Behind the rear panel of an outdoor generator set, a small box protects the cores of the load cable, and a slanting gland plate divides its dry inside from a recess that is open to rain; the part wanted is the floor under both, 1,200 a year. Measured inward from the panel's outer face, the gland plate's lower edge meets the floor at 60 and the box's back wall stands at 118, between side walls 110 apart; the three are one sheet, bent to an inside radius of 2. The panel's opening is 111 wide and its sill lies 22.8 below that lower edge, while the cable, 28 across, comes out 30 degrees below level, with its axis crossing the panel's outer face 17 above the edge.

Rain that enters the recess has to run out over the panel, not into the canopy. The floor is therefore one flat plate, 110 wide and 128 long, that falls outward at 18 degrees and ends 4 outside the panel, where the water drips off.

The slope also makes room for the cable. A level floor with the same lip would come within 12.7 of the cable's axis, and the cable's radius is 14. Sloped, the lip stays about 17 from the cable's surface, and the underside still passes 1.7 above the sill.

The plate runs on under the gland plate to the back wall, so the same piece closes the dry side, with no joint between the two. Its end is cut square to the sheet, so the top edge stops 0.5 from that wall and the lower edge 0.04.

The two back corners are rounded to a radius of 3. Sharp ones would run up to 0.8 into the bends between the back wall and the side walls, and the plate wouldn't go in.

It carries no load worth counting. Laser-cut DC01 sheet of 1.5 is stiff enough over 110 and can be welded to the walls and the gland plate, then powder-coated against rust.

CAD program (build123d, mm):

```python
"""Cable box floor.

x runs outward and z up. The panel's outer face is at x = 1960, the gland plate's lower edge at x = 1900, z = 631.2.
"""

from math import radians, tan
from build123d import *

LENGTH = 1960
SKIN = 1.5
BEND_R = {1: 1, 1.5: 2, 2: 2, 3: 3, 4: 5, 5: 6, 6: 8}  # inside radius by thickness
CABLE_BOX_X = 1842
CABLE_BOX_Y = (34, 144)
CABLE_FLOOR_Z, CABLE_FLOOR_SLOPE, CABLE_DRIP = 650, 18, 4
CABLE_FLOOR_R = 3  # its back corners clear the bends of the box
X, Y, Z = Vector(1, 0, 0), Vector(0, 1, 0), Vector(0, 0, 1)


def cable_floor(x):
    """The point (x, z) on the cable box's floor."""
    return x, CABLE_FLOOR_Z - (x - CABLE_BOX_X) * tan(radians(CABLE_FLOOR_SLOPE))


def across(axis, at):
    """The sketch plane square to an axis: (y, z) across X, (x, z) across Y, (x, y) across Z."""
    return Plane.YZ.offset(at) if axis == X else Plane.XZ.offset(-at) if axis == Y else Plane.XY.offset(at)


def prism(axis, face, span, mode=Mode.ADD):
    extrude(across(axis, span[0]) * face, amount=span[1] - span[0], dir=axis, mode=mode)


def rounded(points, radii):
    """Edges along points, each corner rounded by its radius."""
    points = [Vector(p) for p in points]
    edges, last = [], points[0]
    for a, b, c, r in zip(points, points[1:], points[2:], radii):
        come, go = (b - a).normalized(), (c - b).normalized()
        back = r * tan(radians(come.get_angle(go)) / 2)
        edges.append(Edge.make_line(last, b - come * back))
        last = b + go * back
        if r:
            edges.append(Edge.make_tangent_arc(b - come * back, come, last))
    return [*edges, Edge.make_line(last, points[-1])]


def fold(axis, line, t, span, r=None):
    """Folded sheet: t thick to the left of line, with bends of inside radius r, extruded."""
    r, line = r or BEND_R[t], [Vector(p) for p in line]
    lefts = [Z.cross(b - a).normalized() for a, b in zip(line, line[1:])]
    other = [p + (a + b) * (t / (1 + a.dot(b))) for p, a, b in zip(line, [lefts[0], *lefts], [*lefts, lefts[-1]])]
    inward = [a.cross(b).Z > 0 for a, b in zip(lefts, lefts[1:])]
    edges = [*rounded(line, [r + t * i for i in inward]), Edge.make_line(line[-1], other[-1]),
             *rounded(other, [r + t * (not i) for i in inward]), Edge.make_line(line[0], other[0])]
    prism(axis, Face(Wire(edges)), span)


with BuildPart() as floor:
    fold(Y, [cable_floor(LENGTH + CABLE_DRIP), cable_floor(CABLE_BOX_X + 0.5)], SKIN, CABLE_BOX_Y)
    fillet(floor.edges().group_by(SortBy.LENGTH)[0].group_by(Axis.X)[0], CABLE_FLOOR_R)

result = floor.part
```
